- Holds an encoder's circuit board at a set distance over a turning disc, and keeps dust and light off the disc.
- Datum: the motor bracket's rear face and axis, z rearward.
- Bracket: centring boss 28 mm, 1.5 mm high; M2 threads at 19.7 mm radius (90°, 210°, 330°); a 2.1 mm hole, 2 mm deep, at (0, -19.4).
- Disc: 26 mm, already on the shaft when this part goes on.
- Board: 42 mm, front face at z = 14.5. The same M2 screws pass through it. It has 2.1 mm locating holes at 18.2 mm radius, at 150° and 295°.
- The sensor's gap is 1.8 mm and may lie between 1.25 and 2.25 mm.
- The cap around it is 23.5 mm in inside radius, and 21.6 mm on the four diagonals.
- About 92 °C.
- Yearly need: 12,000.

The sensor's gap depends on this part's height, so it must stay stable at 92 °C. PPS with 40% glass does, and moulding forms the posts, pegs and wall together.

The bore is 28.1 mm. It centres on the boss and also passes over the 26 mm disc, so the disc can be fitted and centred in the open first.

From a 2 mm floor, a round wall about 1.8 mm thick rises to the board at 14.5 mm and shuts the disc in. Its inside is 32.8 mm across at the top, 3.4 mm clear of the disc. Three 5 mm posts merge with the wall and carry the long M2 screws, so the clamping runs straight from board to bracket.

One 2 mm peg below sets the angle on the bracket. Two above place the board; their uneven angles let it go on only one way.

The part in FreeCAD (millimetres):

```python
"""Encoder base. z = 0 lies on the bracket, and z runs rearward. It passes over the disc, and its shroud and the board shut out dust and light."""

import math
import FreeCAD as App
import Part
from FreeCAD import Vector

FRONT_SEAM_Z = -11.5
FRAME_LENGTH = 65
REAR_SEAM_Z = FRONT_SEAM_Z - FRAME_LENGTH
LEAD_IN = 0.5
BRACKET_THICK = 7
BACK_Z = REAR_SEAM_Z - BRACKET_THICK
BOSS_D = 28
DISC_T = 1
DISC_Z = -94.3
SENSOR_HIGH, SENSOR_GAP = 0.9, 1.8
BOARD_Z = DISC_Z - DISC_T - SENSOR_GAP - SENSOR_HIGH
BASE_D, BASE_FLOOR, BASE_HIGH, BASE_PLAY, SHROUD_D, SHROUD_T = 42.4, 2, BACK_Z - BOARD_Z, 0.1, 36.4, 1.8
BASE_POST_D = 5
BASE_POST_AT = 19.7
BASE_POST_ANGLES = (90, 210, 330)
BASE_HOLE = 2.4
BASE_PEG_D = 2
BASE_PEG_LONG = 1.5
BASE_PEG_AT = (0, -19.4)
BOARD_PEG_AT, BOARD_PEG_ANGLES, BOARD_PEG_POST_D = 18.2, (150, 295), 3.4  # two more place the board, one way only
Z_AXIS = Vector(0, 0, 1)


def polar(radius, degrees):
    return radius * math.cos(math.radians(degrees)), radius * math.sin(math.radians(degrees))


BASE_POSTS = [polar(BASE_POST_AT, a) for a in BASE_POST_ANGLES]
BOARD_PEGS = [polar(BOARD_PEG_AT, a) for a in BOARD_PEG_ANGLES]


def seam_inward(shape, radius, degrees):
    """A round shape moved out from the z axis, with its seam towards the axis."""
    place = App.Placement(Vector(*polar(radius, degrees), 0), App.Rotation(Z_AXIS, degrees + 180))
    return shape.transformed(place.toMatrix())


def standing_cone(d):
    return Part.makeCone(d / 2, d / 2 - 0.12, high, Vector(0, 0, BASE_FLOOR))


bore, high = (BOSS_D + BASE_PLAY) / 2, BASE_HIGH - BASE_FLOOR

# the seams of the floor and the shroud lie inside the post at 90 degrees
floor = Part.makeCylinder(BASE_D / 2, BASE_FLOOR).rotated(Vector(), Z_AXIS, 90)
floor = floor.multiFuse([seam_inward(Part.makeCylinder(BASE_POST_D / 2 + 0.3, BASE_FLOOR), BASE_POST_AT, a)
                         for a in BASE_POST_ANGLES]).removeSplitter()

shroud = standing_cone(SHROUD_D).rotated(Vector(), Z_AXIS, 90)
posts = [seam_inward(standing_cone(BASE_POST_D), BASE_POST_AT, a) for a in BASE_POST_ANGLES]
posts += [seam_inward(standing_cone(BOARD_PEG_POST_D), BOARD_PEG_AT, a) for a in BOARD_PEG_ANGLES]
base = floor.multiFuse([shroud] + posts).removeSplitter()

inner = SHROUD_D / 2 - SHROUD_T
base = base.cut([
    Part.makeCone(bore + LEAD_IN, bore, LEAD_IN),
    Part.makeCylinder(bore, BASE_FLOOR - LEAD_IN, Vector(0, 0, LEAD_IN)),
    Part.makeCone(inner - 0.12, inner, high, Vector(0, 0, BASE_FLOOR)),
])
base = base.cut([Part.makeCone(BASE_HOLE / 2 + 0.15, BASE_HOLE / 2, BASE_HIGH, Vector(x, y, 0)) for x, y in BASE_POSTS])

pegs = [Part.makeCylinder(BASE_PEG_D / 2, BASE_PEG_LONG, Vector(*BASE_PEG_AT, -BASE_PEG_LONG))]
pegs += [Part.makeCylinder(BASE_PEG_D / 2, BASE_PEG_LONG, Vector(x, y, BASE_HIGH)) for x, y in BOARD_PEGS]
base = base.multiFuse(pegs).removeSplitter()

peg_ends = [e for e in base.Edges
            if min(abs(e.CenterOfMass.z + BASE_PEG_LONG), abs(e.CenterOfMass.z - BASE_HIGH - BASE_PEG_LONG)) < 0.01]
base = base.makeChamfer(0.3, peg_ends)

result = base
Part.show(result)
```
